A vehicle's plastic skirt, in a left and a right half, is also its bumper. Screws hold each half below; this part holds its upper edge to a metal plate at the vehicle's end. Heights are from the floor, lengths from the plate's outer face, positive outward.

- Plate: 3 mm thick, its straight top edge at 116 mm.
- Skirt: ABS. Its top's underside is at 125 mm and its front's inner face at 34 mm, with a 6 mm inside radius between them. The top is only a rim, which ends at 27 mm. In plan the front is an arc of about 511 mm radius inside; the part sits 5 to 15 mm beside the vehicle's middle.
- The halves go on and come off sideways, along the plate, without a tool up here.
- It passes on pushes of about 100 N in either direction.
- Room: a scanner housing reaches up to 107 mm. When pushed in, whatever lies behind the plate passes an opening whose top is at 126 mm.
- 600 a year.

Sideways fitting suggests a slot that slides along the plate's edge. The part is then a flat profile, and I have it cut by water jet from 10 mm ABS plate, which bonds well to a skirt of the same plastic. A laser would melt and char ABS this thick, and the fumes are poisonous.

It reaches from the plate to the skirt's front and fills the upper corner, so it is glued behind the front and round the corner; the rim on top has hardly any flat to glue to. The flat behind the front, 11 mm high and 10 mm wide, would alone see 0.9 MPa at 100 N, which is little for glued ABS. The corner is rounded to fit the skirt's inside radius.

The slot is 3.6 mm wide for the 3 mm plate, 0.3 mm of play to each side, and ends 0.3 mm above the edge. It grips the top 8 mm of the plate. One leg in front and one behind pass on pushes both ways. The rear leg is nearly 6 mm thick.

The underside at 108 mm stays clear of the scanner housing. The top slopes down 3 mm to the back and leaves over 3 mm under the opening.

CAD program (FreeCAD, mm):

```python
"""Skirt hook. Drawn in the vehicle's y and z: the sketch's x runs outward from the vehicle's middle, with the plate's outer face at 364, and its y up from the floor. Glued into the skirt above the scanner housing, it slides onto the bumper plate's top edge."""

import math
import FreeCAD as App
import Part
from FreeCAD import Vector

BODY_Y = 387
END_R = 500
ARC_Y = BODY_Y - END_R  # centre of the rear end's arc
DRAFT = 1.5  # of the vacuum-formed covers
SLOPE = math.tan(math.radians(DRAFT))
SKIRT_Z = 27
SKIRT_H = 101
SKIRT_OUT = 16
SKIRT_R = 9
SKIRT_WALL = 2.8
BUMPER_Y = 364
BUMPER_T = 3
BUMPER_TOP = 116
ROD_HALF = BUMPER_Y - BUMPER_T
SKIRT_PAD_T = 10
HOOK_X = 5


def glue_radius(z):
    """Of the skirt's end arc inside, at that height, less a glue line."""
    return END_R + SKIRT_OUT - SKIRT_WALL - (z - SKIRT_Z) * SLOPE - 0.1


low, high, back = BUMPER_TOP - 8, SKIRT_Z + SKIRT_H - SKIRT_WALL - 0.1, ROD_HALF - 6
near, far = [ARC_Y + math.sqrt(glue_radius(z) ** 2 - (HOOK_X + SKIRT_PAD_T) ** 2) for z in (high, low)]

points = [(back, low), (far, low), (near, high), (BODY_Y, high), (back, high - 3)]
flat = Part.Face(Part.makePolygon([Vector(x, y, 0) for x, y in points + points[:1]]))
hook = flat.extrude(Vector(0, 0, SKIRT_PAD_T))

corner = Vector(near, high, SKIRT_PAD_T / 2)
hook = hook.makeFillet(
    SKIRT_R - SKIRT_WALL,
    [e for e in hook.Edges if e.CenterOfMass.distanceToPoint(corner) < 0.01],
)

slot_w = BUMPER_T + 0.6
slot = Part.makeBox(
    slot_w,
    SKIRT_H,
    SKIRT_PAD_T,
    Vector(BUMPER_Y - BUMPER_T / 2 - slot_w / 2, BUMPER_TOP + 0.3 - SKIRT_H, 0),
)

result = hook.cut(slot)
Part.show(result)
```
